This arm carries a front motor of a small six-rotor drone and one landing leg, and 2,000 are needed a year. Measured inboard from the motor axis, two plates 4 mm apart clamp it from 67.3 mm on, M3 screws cross it at 72.3 and 82.3 mm, and the leg's two 2 mm plates, 13.5 mm apart inside, grip its edges from 57.0 to 63.4 mm; motors have M3 holes on 16 × 19 mm or M2 on 12 × 16 mm. It must take a 10 N upward knock at the motor, or 23 N upward at the leg's foot, 17.5 mm inboard of the motor, and give ties for a speed controller something to pass through.

Landing, not the motor, is the hard case here. At the inboard end of the leg's grip the foot's load gives at most 23 × 45.4 = 1,044 N mm. The notches leave 13.0 mm of width between their corner reliefs, so the stress is 1,044 / (13.0 × 4² / 6) = 30 MPa. The knock gives 21 MPa at the truss.

Phenolic laminate at 100 MPa has room for that, and 4 mm sheet fills the gap between the plates. The arm is routed flat.

The notches are 6.5 mm long for the leg's 6.4 mm, with R0.8 reliefs so that square edges seat. One truss bay with 2.8 mm rails and one triangle lighten the arm outboard of the leg and take the ties. The root screws pass 3.05 mm holes with a lead-in below, which hold the heading. The pad is slotted for both motor patterns and bulges beside the cross slots to keep 1.6 mm of wall.

The model, in CadQuery:

```python
"""Front arm."""

import cadquery as cq

ARM_T = 4
M3_CLEAR, M2_CLEAR = 3.2, 2.2  # ISO 273, fine
ROOT_HOLE = 3.05  # fitted to M3, and drilled within 0.02 of place: the bolts set each arm's heading
LEAD_IN = 0.3  # chamfer under each fitted hole
CORNER_R = 1  # tips of the windows
RELIEF_R, RELIEF_IN = 0.8, 0.55  # dog-bone in a corner that takes a square edge
BOLTS = {"front": [(-82.3, 0)], "side": [(-135.7, 0), (-122, 0)], "rear": [(-113, 0), (-101.5, -6)]}
POST_SEAT = {"front": (-72.3, 0), "rear": (-101.5, 6)}  # here a post's screw is also an arm bolt
ROOT_U = {"front": -78, "side": -122, "rear": -106}  # where the root begins to narrow
ROOT_END, ROOT_HALF = 4.5, 2.6  # past the inner bolt, and half the width there
LEG_U = {"front": -61, "rear": -89.2}
NECK_U, ARM_TAPER = -13.5, 0.011
NECK_HALF = {"front": 8.3, "side": 7.9, "rear": 8.3}
PAD_HALF, PAD_SHOULDER_U, PAD_CORNER_U, PAD_TIP_U, PAD_TIP_R, PAD_BULGE_R = 11.7, -9, 10.2, 14.8, 15, 3.2
MOTOR_BORE = 8.5
MOTOR_M3 = (16, 19)  # 22xx motor base, M3 on 16 x 19
MOTOR_M2 = 16  # 18xx motor base, M2 on 12 x 16
BAY_U = (-40.7, -93)  # crossings of the truss
WEB_SLOPE, WAIST_U, WAIST_HALF = 0.45, 6.5, 1.2
WAIST_R = (CORNER_R, 2.5)
BOSS_PEAK, BOSS_R, BOSS_HOLE = 4.5, 5, 2.5
FRONT_HOLE_U = -59.5
RAILS = {"front": [2.8], "side": [2, 2.5], "rear": [2.8]}
TRIANGLES = [(-16.2, -28, 4.6), (-65.2, -53.2, 4.5), (-68, -79.5, 4.5), (-114, -105.5, 3.9)]  # base, apex, half width
TRIANGLE_COUNT = {"front": 1, "side": 4, "rear": 3}
REAR_SLIT, REAR_SLIT_W = [(-93, 3.4), (-86.5, 2.9), (-78.5, 5.6)], 1.7  # a bow on each side, clear of the leg's notch
LEG_GAP = 13.5
LEG_WAIST = (-2.4, 4)  # the part that lies in the arm's notch
LEG_PLAY = 0.1  # a slip fit along the arm's notch
NOTCH_FLOOR = LEG_GAP / 2  # the spacers that hold the leg's plates apart are faced to the measured width of each batch of arms


def rounded(corners):
    """A plate from a polygon of (x, y, radius) corners."""
    plate = cq.Workplane().polyline([c[:2] for c in corners]).close().extrude(ARM_T)
    for x, y, r in corners:
        plate = plate.edges(cq.selectors.NearestToPointSelector((x, y, ARM_T / 2))).fillet(r)
    return plate


def symmetric(half):
    """A polygon from the corners of its half above the x axis."""
    return rounded(half + [(x, -y, r) for x, y, r in reversed(half) if y])


def pair(corners):
    """A polygon and its mirror image about the x axis."""
    return rounded(corners).mirror("XZ", union=True)


def leg_notches(arm):
    """A notch in each side of the arm, with a dog-bone in both corners."""
    middle = LEG_U[arm] + sum(LEG_WAIST) / 2
    width = LEG_WAIST[1] - LEG_WAIST[0] + LEG_PLAY
    reliefs = (
        cq.Workplane(origin=(middle, 0, 0))
        .rarray(width - 2 * RELIEF_IN, 2 * (NOTCH_FLOOR + RELIEF_IN), 2, 2)
        .circle(RELIEF_R)
        .extrude(ARM_T)
    )
    return (
        cq.Workplane(origin=(middle, 0, 0))
        .rarray(1, NOTCH_FLOOR + PAD_HALF, 1, 2)
        .rect(width, PAD_HALF - NOTCH_FLOOR)
        .extrude(ARM_T)
        .union(reliefs)
    )


def arm_half(arm, u):
    return NECK_HALF[arm] + (NECK_U - u) * ARM_TAPER


def arm_blank(arm):
    root = BOLTS[arm][0][0] - ROOT_END
    bulges = cq.Workplane().rarray(1, MOTOR_M3[1], 1, 2).circle(PAD_BULGE_R).extrude(ARM_T)
    return (
        symmetric([
            (PAD_TIP_U, 0, PAD_TIP_R), (PAD_CORNER_U, PAD_HALF, 0.5), (PAD_SHOULDER_U, PAD_HALF, 1), (NECK_U, NECK_HALF[arm], 1.5),
            (ROOT_U[arm], arm_half(arm, ROOT_U[arm]), 3), (root, ROOT_HALF, 3),
        ])
        .union(bulges)
        .edges("|Z")
        .filter(lambda e: abs(e.Center().x) < PAD_BULGE_R and abs(abs(e.Center().y) - PAD_HALF) < 1e-4)
        .fillet(2)
    )


def motor_face():
    """Shaft opening, M3 slots and M2 notches."""
    openings = cq.Workplane().circle(MOTOR_BORE / 2).extrude(ARM_T)
    for angle in (45, -45):
        openings = openings.union(cq.Workplane().slot2D(MOTOR_M2 + M2_CLEAR, M2_CLEAR, angle).extrude(ARM_T))
    m3_slots = (
        cq.Workplane()
        .polarArray(sum(MOTOR_M3) / 4, 0, 360, 4)
        .slot2D((MOTOR_M3[1] - MOTOR_M3[0]) / 2 + M3_CLEAR, M3_CLEAR)
        .extrude(ARM_T)
    )
    return openings.union(m3_slots)


def bay_windows(arm, u, rail, waist_r):
    """The windows on both sides of a crossing and its boss."""
    edge = arm_half(arm, u) - rail
    reach = WAIST_U + (edge - WAIST_HALF) / WEB_SLOPE
    return pair([
        (u - reach, edge, CORNER_R), (u - WAIST_U, WAIST_HALF, waist_r), (u, BOSS_PEAK, BOSS_R),
        (u + WAIST_U, WAIST_HALF, waist_r), (u + reach, edge, CORNER_R),
    ])


def rear_slits():
    start, middle, end = REAR_SLIT
    slit = cq.Workplane().moveTo(*start).threePointArc(middle, end).wire().offset2D(REAR_SLIT_W / 2).extrude(ARM_T)
    return slit.mirror("XZ", union=True)


arm = "front"

bays = list(zip(BAY_U, RAILS[arm], WAIST_R))
part = arm_blank(arm).cut(motor_face())
for bay in bays:
    part = part.cut(bay_windows(arm, *bay))
for base, apex, half in TRIANGLES[: TRIANGLE_COUNT[arm]]:
    part = part.cut(symmetric([(apex, 0, CORNER_R), (base, half, CORNER_R)]))
if arm == "rear":
    part = part.cut(rear_slits())
if arm in LEG_U:
    part = part.cut(leg_notches(arm))

top = cq.Workplane(origin=(0, 0, ARM_T))
part = (
    part.copyWorkplane(top)
    .pushPoints([(u, 0) for u, *_ in bays] + ([(FRONT_HOLE_U, 0)] if arm == "front" else []))
    .hole(BOSS_HOLE)
)

# seen from below, y runs the other way
below = cq.Workplane(cq.Plane(origin=(0, 0, 0), xDir=(1, 0, 0), normal=(0, 0, -1)))
root_bolts = BOLTS[arm] + ([POST_SEAT[arm]] if arm in POST_SEAT else [])
part = (
    part.copyWorkplane(below)
    .pushPoints([(x, -y) for x, y in root_bolts])
    .cskHole(ROOT_HOLE, ROOT_HOLE + 2 * LEAD_IN, 90)
)

result = part
```
